Oil passes from a vehicle's deck to its slewing column through a rotary union on the slew axis. The union's head has to turn with the column, but may run slightly off the axis. This part turns it.

All sizes are in mm from the slew axis:

- The head carries one upright pin of 20 diameter at x = 74, y = 0. It stands 26 above the head, and its top 5 are chamfered.
- The column offers an upright web with its inner face at x = 152, and two cheeks with inner faces at y = -64 and 64.
- The column is lowered over the head from above.
- Allow for 200 N m of seal drag, in both directions.
- Only turning force may reach the head.

Thirty are needed a year.

Only a sideways push on the pin is allowed, so the pin runs in a radial slot. The slot is 20.3 mm wide, which leaves 0.3 mm of play in turning. It is 44 mm long, so the pin can move 12 mm in or out and the head finds its own centre. The slot is open above and below, and the column simply drops over the pin.

The drag makes 200 / 0.074 = 2.7 kN at the pin. The round pin touches the slot's flat side along a line only, so on 10 mm of plate the pressure there peaks at 0.418 x √(270 N/mm x 210,000 MPa / 10 mm) = 995 MPa. S355 bears about 2.5 x 355 = 890 MPa without a dent, so it is 12% too weak, and the play would grow. Before it is made, the plate must be changed to wear steel of 400 HB, still 10 mm thick, which yields at about 1000 MPa and so bears some 2500.

The plate is 128 mm wide at its root. It meets the web along one edge and each cheek for 40 mm, so it is welded on three sides. From there it narrows to a nose of 28 mm radius, with about 18 mm of metal round the slot. Outline and slot are laser cut in one go.

CAD program (FreeCAD, mm):

```python
"""Torque fork. x and y count from the slew axis; z = 0 is the plate's underside, which is welded in 4 above the union's head."""

import math
import FreeCAD as App
import Part
from FreeCAD import Vector

TORQUE_PIN = (74, 0)
TORQUE_SLOT = (44, 20.3)
COLUMN_HALF = 160
COLUMN_WEB_T = 8
JIB_W = 128
THIN = 10


def slot(length, width, t, point):
    """A slot's solid along x, centred on point (x, y), from z = 0 to t."""
    x, y = point
    r = width / 2
    run = length / 2 - r
    a, b = Vector(x - run, y - r, 0), Vector(x + run, y - r, 0)
    c, d = Vector(x + run, y + r, 0), Vector(x - run, y + r, 0)
    edge = Part.Wire([
        Part.LineSegment(a, b).toShape(),
        Part.Arc(b, Vector(x + length / 2, y, 0), c).toShape(),
        Part.LineSegment(c, d).toShape(),
        Part.Arc(d, Vector(x - length / 2, y, 0), a).toShape(),
    ])
    return Part.Face(edge).extrude(Vector(0, 0, t))


web, half = COLUMN_HALF - COLUMN_WEB_T, JIB_W / 2

# The sloping sides run tangent to the round end
cx, r = TORQUE_PIN[0] - 12, 28
dx, dy = cx - (web - 40), -half
heading = math.atan2(dy, dx) - math.asin(r / math.hypot(dx, dy))
tx, ty = cx + r * math.sin(heading), -r * math.cos(heading)

sides = Part.makePolygon([
    Vector(tx, -ty, 0),
    Vector(web - 40, -half, 0),
    Vector(web, -half, 0),
    Vector(web, half, 0),
    Vector(web - 40, half, 0),
    Vector(tx, ty, 0),
])
nose = Part.Arc(Vector(tx, ty, 0), Vector(cx - r, 0, 0), Vector(tx, -ty, 0)).toShape()
plate = Part.Face(Part.Wire(sides.Edges + [nose])).extrude(Vector(0, 0, THIN))

result = plate.cut(slot(*TORQUE_SLOT, THIN, TORQUE_PIN))
Part.show(result)
```
